Where a mains cable leaves its connector block, something must anchor it, seal round it and keep it from kinking. Datum: the block's outer face, with distances outwards positive, in mm.

- Cable: 6.0 across, thermoplastic elastomer sheath, three cores of 2.2 over their insulation.
- Inside the block the cores must lie in one plane, at -4.23, 0.85 and 4.23 from the cable's axis.
- The block's wall is 1.7 to 1.9 thick and has a round hole of 12.6. The block closes over the finished cord, so nothing has to be threaded through. It has the hole's upper half, and the contact holder under it has the bottom; between them, from the cable's axis to 3.2 below it, the sides stand up to 1 mm clear of the round. A bead of polyurethane bonds block and holder, and also runs round the neck.
- Inside, the room is 22 wide. Contacts begin at -3.6.
- The cable may be pulled with 60 N, twisted, and bent to any side.
- IP54; -30 to +50 °C.
- 20,000 a year.

A soft part that anchors, seals and spreads the cores is best moulded straight on to the cable. TPE fuses with a sheath of its own kind, so no water creeps between them. The sheath ends 7 mm outside the wall; from there the cores part inside the moulding and come out in line.

The neck is 12.9 mm in a 12.6 mm hole. This squeeze, 0.15 mm all round, holds it snug but can't seal it, as up to 0.9 mm stays open on each side where block and holder meet. The polyurethane bead fills these gaps and makes the seal, so it must run round the neck without a break. Behind the wall sits a flange of 21.2 x 14.4 mm, 1.3 mm thick, which stops short of the contacts. It has about 177 mm² of bearing area, so a 60 N pull presses with 0.34 N/mm². It is rectangular, so that flat faces in the block can stop it from twisting.

Outside, a 16 mm collar covers the hole. The sleeve then tapers to 10.6 mm over 32 mm. Four grooves near its end, 3 mm apart, make it more supple where the cable leaves. Two narrow webs bridge them.

The model, in CadQuery:

```python
"""Bend relief. Moulded on to the cable, where it fuses with the sheath and embeds the cores; its neck is squeezed in the block's wall, between two flanges."""

import math
import cadquery as cq


def polar(centre, radius, angle):
    return (centre[0] + radius * math.cos(math.radians(angle)), centre[1] + radius * math.sin(math.radians(angle)))


POLE_PITCH = 5.08
CONTACT_T = 0.6
CABLE_D = 6
CORE_D = 2.2
WIRE_D = 1.1
SHEATH_END = 7
CORE_Y = [WIRE_D / 2 + CONTACT_T / 2 - POLE_PITCH, WIRE_D / 2 + CONTACT_T / 2, POLE_PITCH - WIRE_D / 2 - CONTACT_T / 2]  # each wire lies against its contact's side
RELIEF_L, RELIEF_GROOVES = 32.3, (20.3, 23.3, 26.3, 29.3)
RELIEF_NECK, RELIEF_SQUEEZE, RELIEF_FLANGE, RELIEF_IN = 12.6, 0.3, (21.2, 14.4), (-3.2, -1.9)  # its rectangular inner flange takes pull and twist


def make_mains_cable():
    """The cable's end, along x from the block's rear face; the three cores leave the sheath and part inside the bend relief."""
    cable = cq.Workplane("YZ", origin=(SHEATH_END, 0, 0)).circle(CABLE_D / 2).extrude(RELIEF_L + 3 - SHEATH_END)
    for y, angle in zip(CORE_Y, (210, 90, 330)):
        stations = ((SHEATH_END, polar((0, 0), 1.6, angle)), (0, (y, 0)), (RELIEF_IN[0] - 0.1, (y, 0)))
        circles = [cq.Workplane("YZ", origin=(x, *place)).circle(CORE_D / 2).val() for x, place in stations]
        cable = cable.union(cq.Workplane(obj=cq.Solid.makeLoft(circles, True)))
    return cable


neck, (inside, wall), (w, h) = (RELIEF_NECK + RELIEF_SQUEEZE) / 2, RELIEF_IN, RELIEF_FLANGE
skin = [(wall, neck), (0, neck), (0, 8), (0.8, 7.9), (2.6, 6.6), (4.6, 6.4), (5, 6.9), (6.2, 6.8), (8, 6.2), (RELIEF_L, 5.3)]
cable = make_mains_cable()

profile = (
    cq.Sketch()
    .polygon([(wall, 0), *skin, (RELIEF_L, 0), (wall, 0)])
    .vertices(cq.selectors.NearestToPointSelector((2.6, 6.6, 0)))
    .fillet(2)
    .reset()
    .vertices(cq.selectors.NearestToPointSelector((RELIEF_L, 5.3, 0)))
    .fillet(0.8)
)
flange = (
    cq.Workplane("YZ", origin=(inside, 0, 0))
    .polyline([(-w / 2, 0), (0.2 - w / 2, -h / 2), (w / 2 - 0.2, -h / 2), (w / 2, 0), (w / 2 - 0.2, h / 2), (0.2 - w / 2, h / 2)])
    .close()
    .extrude(wall - inside)
    .edges("|X and (>Z or <Z)")
    .fillet(1)
)
relief = cq.Workplane("XY").placeSketch(profile).revolve(360, (0, 0, 0), (1, 0, 0)).union(flange)

# the grooves stop at a spine above and below
spine = (
    cq.Workplane("YZ")
    .polyline([(-1.2, 0), (-0.7, -8), (0.7, -8), (1.2, 0), (0.7, 8), (-0.7, 8)])
    .close()
    .extrude(RELIEF_L)
)
for x in RELIEF_GROOVES:
    groove = (
        cq.Workplane("XY")
        .polyline([(x - 0.8, 7), (x - 0.5, 4.1), (x + 0.5, 4.1), (x + 0.8, 7)])
        .close()
        .revolve(360, (0, 0, 0), (1, 0, 0))
    )
    relief = relief.cut(groove.cut(spine))

result = relief.cut(cable)
```
